A thumb lever on a fishing reel turns this piece 42° each way, which slides the clutch. Heights run from the underside of its disc; mm. Angles are seen from the lever, anticlockwise from the drive point.

- Turns in a 6.7 hole through the plate, below which is a pocket 16.4 across and 2.1 high.
- Slide: 1 thick, at heights -1.2 to -0.2, with a slot 3.15 wide. It needs 6 of stroke.
- Lever: 1.5 thick, at 9.8 to 11.3, its 6.6 eye flattened to 4.7, with the flats facing 0° and 180°. An M3 × 4 screw holds it.
- A hairpin spring of 1.6 wire hooks in at radius 6, 190° round. It pushes with 15 N.
- With the spool free, the spring's leg passes at heights 2.3 to 3.9, 130° round, its near side 2.25 from the axis.
- Sea water, grease. 20,000 a year.

A disc, an axle and an offset pin in one piece suit brass bar: C360, turned and then milled.

The stroke sets the pin's radius: 2 × 4.5 × sin 42° = 6.0 mm. The pin is 3 mm thick and 1.4 long, enough to pass through the slide. The disc, 15.6 × 2 mm, fills the pocket and has a 2 mm hole for the spring's hook.

The axle is 6.5 mm. At the top, flats 4.6 apart drive the lever. They end 0.1 below the lever's face, so the screw clamps the lever itself.

A full round axle, 3.25 in radius, would block the spring's leg at 2.25 from the axis. So one side is milled to a notch 1.8 from the axis and 2.3 high, which clears the wire by 0.45. The M3 thread is 4.7 deep, and its drilled hole stops short of the notch, with 0.9 mm of metal between them.

The part in CadQuery (millimetres):

```python
"""Eccentric. Z = 0 is the disc's underside, and the lever is toward +Z.

The drive pin is on +Y, but angles here count from +X: 90 more than the brief's.
eccentric_z and lever_z are heights over the plate's inner face, 1.2 below the disc.
"""

from math import cos, radians, sin
import cadquery as cq

eccentric_d = 15.6
eccentric_z = 1.2
eccentric_t = 2
throw_r = 4.5
throw_pin = 3
axle_d = 6.5
axle_flats = 4.6
axle_tap = 4.7
hook_r = 6
anchor_angle = -80
hook_hole = 2
axle_notch, axle_notch_h, axle_notch_angle = 1.8, 2.3, anchor_angle - 60  # its floor, from the axis; the hairpin's leg lies in it in free spool
lever_z = 11
lever_t = 1.5


def polar(r, angle):
    return (r * cos(radians(angle)), r * sin(radians(angle)))


eccentric_pin, axle_top = 1.4, lever_z + lever_t - 0.1 - eccentric_z

disc = cq.Workplane("XY").circle(eccentric_d / 2).extrude(eccentric_t)
axle = cq.Workplane("XY").circle(axle_d / 2).extrude(axle_top)
pin = cq.Workplane("XY").center(0, throw_r).circle(throw_pin / 2).extrude(-eccentric_pin)

flats = (
    cq.Workplane("XY", origin=(0, 0, lever_z - eccentric_z))
    .pushPoints([(0, axle_flats / 2 + 2), (0, -axle_flats / 2 - 2)])
    .rect(14, 4)
    .extrude(axle_top - (lever_z - eccentric_z))
)
notch = (
    cq.Workplane("XY", origin=(0, 0, eccentric_t))
    .transformed(rotate=(0, 0, axle_notch_angle))
    .center(axle_notch + 2, 0)
    .rect(4, 14)
    .extrude(axle_notch_h)
)
hook = (
    cq.Workplane("XY")
    .pushPoints([polar(hook_r, anchor_angle)])
    .circle(hook_hole / 2)
    .extrude(eccentric_t)
)

eccentric = (
    disc.union(axle)
    .union(pin)
    .cut(flats)
    .cut(notch)
    .cut(hook)
    .faces(">Z")
    .workplane(origin=(0, 0, axle_top))
    .hole(3, axle_tap)
    .faces(">Z")
    .workplane(origin=(0, 0, axle_top))
    .hole(2.5, axle_tap + 1.5)
)

result = eccentric
```
